- Fairs the right wing into the fuselage and seats everything that joins them. Bonded to the fuselage; the wing slides on and off.
- Wing axes: x outward from the fuselage's centre, y aft, z up from the wing's flat underside. Wing joint at x 62; section from y 300 to 552. The wing sits 1.8° nose-up, its underside 32 mm above the fuselage's thrust line at y 500.
- The fuselage side is curved, 56 mm out at its widest, and falls inward above.
- Joiner sleeve: 18 mm, at y 374, z 12.3.
- Wing dowel: 4 mm, at y 468, z 8, standing 6 mm out of the wing.
- Latch bar: 13 × 3 mm, at y 337, underside z 13.5.
- Socket at y 425, z 11: flange 39.1 × 12.5 × 0.9 mm, flush; body 27.5 × 10.7 mm.
- Hinge rod's keeper: 17 × 5.6 mm, at y 495, z 5.5, standing 3 mm out of the wing, and its screw's head 1.7 mm more.
- Crews need a mark at the balance point, y 406.
- About 100 N of lift in a gust. 150 a year.

One face is a wing section, the other a curved fuselage side, and four seats cross between them. Powder-printed nylon makes that in one piece.

The body flares from the wing's section toward the fuselage and is cut to its surface with 0.15 mm for glue. It is hollowed behind a 2 mm face and walls from 2 mm up, with solid material left round the seats. Above, it runs out on the fuselage's shoulder in a land about 1 mm high, because nylon powder doesn't form a feather edge; glue fairs in the step.

The seats have 0.2 mm of play: 18.2 mm for the sleeve, 13.2 × 3.2 mm for the bar, 4.2 mm for the dowel, whose mouth is countersunk to find it. If the plate is bonded with the wing fitted, that play lets all seats settle together. The flange lies in a 0.9 mm recess, which leaves 1.1 mm of the face behind its two ends, and a deeper pocket clears the keeper and its screw. A 3 mm pip, about 0.6 mm proud underneath, can be felt with a fingertip at y 406.

CAD program (CadQuery, mm):

```python
"""Right root plate, drawn as the left one and mirrored.

It lies in the fuselage's axes: x along the left wing, so that this plate is at minus x, y aft, z up from the thrust line. WING_PLACE sets the wing's axes in them.
"""

import math
import cadquery as cq

GLUE = 0.15  # bond line
HULL = [
    (46.5, 22.3, -22.3, 22.3, 0, 2, 2),
    (66, 28.5, -25.5, 29.5, 2, 2.1, 2.1),
    (102, 37.5, -31, 40, 6, 2.3, 2.5),
    (160, 46.5, -39, 52, 14, 2.6, 3.1),
    (230, 52.5, -44, 60, 25, 3, 3.9),
    (310, 56, -46, 65, 34, 3.6, 5),
    (410, 56, -44, 68, 37, 3.8, 5.6),
    (510, 54, -39, 63, 33, 3.6, 5.2),
    (630, 48, -32, 53, 26, 3.1, 3.9),
    (770, 40, -24, 42, 18, 2.8, 3),
    (910, 34, -18, 33, 12, 2.6, 2.6),
    (1010, 33, -16, 29, 9, 2.6, 2.5),
    (1105, 32, -14, 26, 8, 2.6, 2.4),
    (1190, 26, -8, 21, 7, 2.6, 2.4),
    (1250, 18, 4, 12, 8, 2.6, 2.4),
    (1300, 13, 6, 10, 8, 2.6, 2.4)]
KEEL = [(40, 0, 24), (102, 0, 26), (127, 11, 29), (160, 19, 32), (200, 19, 34), (250, 12, 33), (300, 4, 30), (345, 0, 28), (950, 0, 14),
        (992, 7, 15), (1032, 25, 17), (1066, 40, 18), (1094, 44, 18), (1124, 37, 17), (1154, 16, 15), (1186, 0, 13), (1300, 0, 12)]
HULL_DRAFT = 1.6  # crown and belly fall away from the joint, so that the halves leave their tools
STATION_PITCH = 16
NOSE_Y = HULL[0][0]
BALANCE_Y = 406  # centre of gravity, ready to fly: 30 per cent of the mean chord
ROOT_X = 62
WING = (300, 552, 6, 31.5, 36.4, 0)
TRAILING_T = 0.9
WING_Z, INCIDENCE = 32, 1.8  # underside at the hinge line
ROOT_EDGE = [(53.5, 300), (50.5, 309), (45.5, 320), (42, 331), (41.5, 345), (42, 359), (45, 374), (48.5, 390), (52, 415), (53, 445)]
HINGE_Y = 500
HINGE_Z = 5.5
HINGE_ROD_X, KEEPER_SCREW_Y, KEEPER_SIZE = ROOT_X - 3, 490, (17, 5.6)  # the rod is bonded in a keeper that is screwed to the root rib
JOINER_Y = 374
JOINER_Z = 12.3
SLEEVE_D = 18
DOWEL_Y, DOWEL_Z, DOWEL_D = 468, 8, 4
WING_PLUG_Y = 425
WING_PLUG_Z = 11
DSUB_FLANGE = (39.1, 12.5, 0.9)
DSUB_BACK = (27.5, 10.7, 4.5)
SOCKET_FACE = ROOT_X - 0.1
LATCH_Y = 337
LATCH_BAR_Z = 13.5
LATCH_BAR_T = 3
LATCH_BAR_W = 13


def box(x0, x1, y0, y1, z0, z1):
    return cq.Workplane("XY", origin=(x0, y0, z0)).box(x1 - x0, y1 - y0, z1 - z0, centered=False)


def evenly(a, b, count):
    return [a + (b - a) * k / count for k in range(count + 1)]


def row_at(rows, t):
    """The row at t, on curves that pass through all rows without overshooting."""
    rates = [[(v - u) / (b[0] - a[0]) for u, v in zip(a, b)] for a, b in zip(rows, rows[1:])]
    slopes = [rates[0], *([2 * p * q / (p + q) if p * q > 0 else 0 for p, q in zip(a, b)] for a, b in zip(rates, rates[1:])), rates[-1]]
    k = sum(r[0] <= t for r in rows) - 1
    h = rows[k + 1][0] - rows[k][0]
    f = (t - rows[k][0]) / h
    return [(1 + 2 * f) * (1 - f) ** 2 * a + f * (1 - f) ** 2 * h * p + f * f * (3 - 2 * f) * b + f * f * (f - 1) * h * q
            for a, b, p, q in zip(rows[k], rows[k + 1], slopes[k], slopes[k + 1])][1:]


def faired(rows, t):
    """As row_at, eased like a lofting batten."""
    near = [[math.comb(8, k) / 256 * v for v in row_at(rows, t + 7 * (k - 4))] for k in range(9)]
    return [sum(column) for column in zip(*near)]


def hull_outline(y):
    """The left half of the section at y, from crown to keel, as (x, z)."""
    half, bottom, top, mid, above, below = faired(HULL, y)
    keel, keel_half = faired(KEEL, y)
    points = []
    for t in evenly(0, math.pi, 720):
        sin, cos = abs(math.sin(t)), math.cos(t)
        power, high = (above, top - mid) if cos > 0 else (below, mid - bottom)
        r = (sin ** power + abs(cos) ** power) ** (-1 / power)
        x = half * r * sin
        z = mid + high * r * cos - cos * x * math.tan(math.radians(HULL_DRAFT))
        points.append((x, z - keel * (1 - (x / keel_half) ** 2.4) ** 2 if cos < 0 and x < keel_half else z))
    return points


def hull_section(y, depth):
    """The whole section as two splines, depth under the surface; their points crowd toward the keel."""
    fine, count, points = hull_outline(y), 32, []
    run = [0]
    for a, b in zip(fine, fine[1:]):
        run.append(run[-1] + math.dist(a, b))
    for k, f in enumerate(evenly(0, 1, count)):
        s = run[-1] * (f + 0.66 * f * f * (1 - f))
        i = min(sum(r <= s for r in run), len(run) - 1) - 1
        (x, z), (u, v), h = fine[i], fine[i + 1], run[i + 1] - run[i]
        g = (s - run[i]) / h
        points.append(cq.Vector((x + (u - x) * g + depth * (v - z) / h) * (0 < k < count), y, z + (v - z) * g - depth * (u - x) / h))
    lean = math.tan(math.radians(HULL_DRAFT))
    first, last = run[-1] / count, (points[-1] - points[-2]).Length
    parameters = list(range(count + 1))
    left = cq.Edge.makeSpline(
        points, [cq.Vector(first, 0, -lean * first), cq.Vector(-last, 0, -lean * last)], parameters=parameters, scale=False)
    right = cq.Edge.makeSpline(
        [cq.Vector(-p.x, p.y, p.z) for p in reversed(points)],
        [cq.Vector(-last, 0, lean * last), cq.Vector(first, 0, lean * first)], parameters=parameters, scale=False)
    return cq.Wire.assembleEdges([left, right])


def stations(y0, y1):
    return [NOSE_Y + STATION_PITCH * k for k in range(math.floor((y0 - NOSE_Y) / STATION_PITCH) - 2, math.ceil((y1 - NOSE_Y) / STATION_PITCH) + 3)]


def hull(depth, y0, y1):
    """All that lies more than depth under the surface, from a little before y0 to a little behind y1."""
    return cq.Solid.makeLoft([hull_section(y, depth) for y in stations(y0, y1)])


def rounded(size, radius, at, x0, x1):
    """A rounded rectangle in the side view, centred at (y, z), from x0 to x1."""
    return cq.Workplane("YZ", origin=(x0, *at)).rect(*size).extrude(x1 - x0).edges("|X").fillet(radius)


def bezier_to(points, s):
    """The control points of a cubic's first part, up to s."""
    out = []
    while points:
        out.append(points[0])
        points = [a + (b - a) * s for a, b in zip(points, points[1:])]
    return out


def aerofoil(x, depth=0, to=1):
    """The wing's root section, set at x, depth under the surface; an inner section ends before the trailing edge."""
    front, back, nose, z1, z2, lift = WING
    front += depth
    chord, floor = back - front, lift + depth
    upper = [cq.Vector(x, front + chord * u, z + lift)
             for u, z in ((0, nose), (0, z1 - 1.2 * depth), (1 / 3, z2 - depth), (1, TRAILING_T - depth))]
    upper = bezier_to(upper, to)
    lower = [upper[0], *(cq.Vector(x, front + chord * u, floor) for u in (0, 1 / 12, 1 / 4))]
    heel = cq.Vector(x, upper[3].y, floor)
    return cq.Wire.assembleEdges([
        cq.Edge.makeBezier(upper),
        cq.Edge.makeLine(upper[3], heel),
        cq.Edge.makeLine(heel, lower[3]),
        cq.Edge.makeBezier(lower[::-1])])


WING_PLACE = cq.Location((0, HINGE_Y, WING_Z), (1, 0, 0), -INCIDENCE) * cq.Location((0, -HINGE_Y, 0))


def keeper_seat(grow, x0):
    size = [size + 2 * grow for size in KEEPER_SIZE]
    return rounded(size, 2.5 + grow, ((KEEPER_SCREW_Y + HINGE_Y) / 2, HINGE_Z), x0, 70)


def dsub_seat(floor):
    """A recess for the flange, from the wing's joint to x = floor, and the way through for the rear shell"""
    at = (WING_PLUG_Y, WING_PLUG_Z)
    flange = rounded((DSUB_FLANGE[0] + 0.4, DSUB_FLANGE[1] + 0.4), 1, at, floor, ROOT_X)
    back = rounded((DSUB_BACK[0] + 0.4, DSUB_BACK[1] + 0.4), 1, at, 0, 100)
    return flange.union(back)


def make_left_root_plate():
    """The fairing between fuselage and wing, with the seats for joiner sleeve, latch bar, socket and dowel. Its bond cures with the wings latched on, which sets them all. A pip under it marks the balance point."""
    joiner = cq.Workplane("YZ", origin=(0, JOINER_Y, JOINER_Z))
    room = (
        cq.Workplane(obj=cq.Solid.extrudeLinear(aerofoil(ROOT_X - 2.1, 2, to=0.88), [], cq.Vector(-40, 0, 0)))
        .cut(joiner.circle((SLEEVE_D + 5) / 2).extrude(70))
        .cut(box(0, 70, JOINER_Y - 7, JOINER_Y + 7, -5, 30))
        .cut(box(0, 70, DOWEL_Y - 4.5, DOWEL_Y + 4.5, -5, 30))
        .cut(box(0, 70, LATCH_Y - 10, LATCH_Y + 10, LATCH_BAR_Z - 3, 30))
        .cut(box(0, 70, WING_PLUG_Y - 16, WING_PLUG_Y + 16, -5, 30))
    )
    sleeve = cq.Workplane("YZ", origin=(0, JOINER_Y, JOINER_Z)).circle((SLEEVE_D + 0.2) / 2).extrude(70)
    pip = cq.Workplane("XY", origin=(ROOT_X - 2.8, BALANCE_Y, 1)).circle(1.5).extrude(-1.8)
    plate = (
        cq.Workplane(obj=cq.Solid.makeLoft([aerofoil(41, -1.4), aerofoil(ROOT_X - 0.1)], True))
        .cut(room)
        .cut(sleeve)
        .copyWorkplane(cq.Workplane("YZ", origin=(ROOT_X - 0.1, DOWEL_Y, DOWEL_Z)))
        .cskHole(DOWEL_D + 0.2, DOWEL_D + 2.6, 90, depth=60)
        .cut(keeper_seat(0.5, HINGE_ROD_X - 2.4))
        .cut(box(0, 70, LATCH_Y - LATCH_BAR_W / 2 - 0.1, LATCH_Y + LATCH_BAR_W / 2 + 0.1, LATCH_BAR_Z - 0.1, LATCH_BAR_Z + LATCH_BAR_T + 0.1))
        .cut(dsub_seat(SOCKET_FACE - DSUB_FLANGE[2]))
        .union(pip)
    )
    inboard = (
        cq.Workplane("XY")
        .spline(ROOT_EDGE)
        .lineTo(0, ROOT_EDGE[-1][1])
        .lineTo(0, ROOT_EDGE[0][1])
        .close()
        .extrude(80, both=True)
    )
    return (
        cq.Workplane(obj=plate.val().moved(WING_PLACE))
        .cut(cq.Workplane(obj=hull(-GLUE, WING[0], WING[1])))
        .cut(inboard)
    )


part = make_left_root_plate()

result = part.mirror("YZ")
```
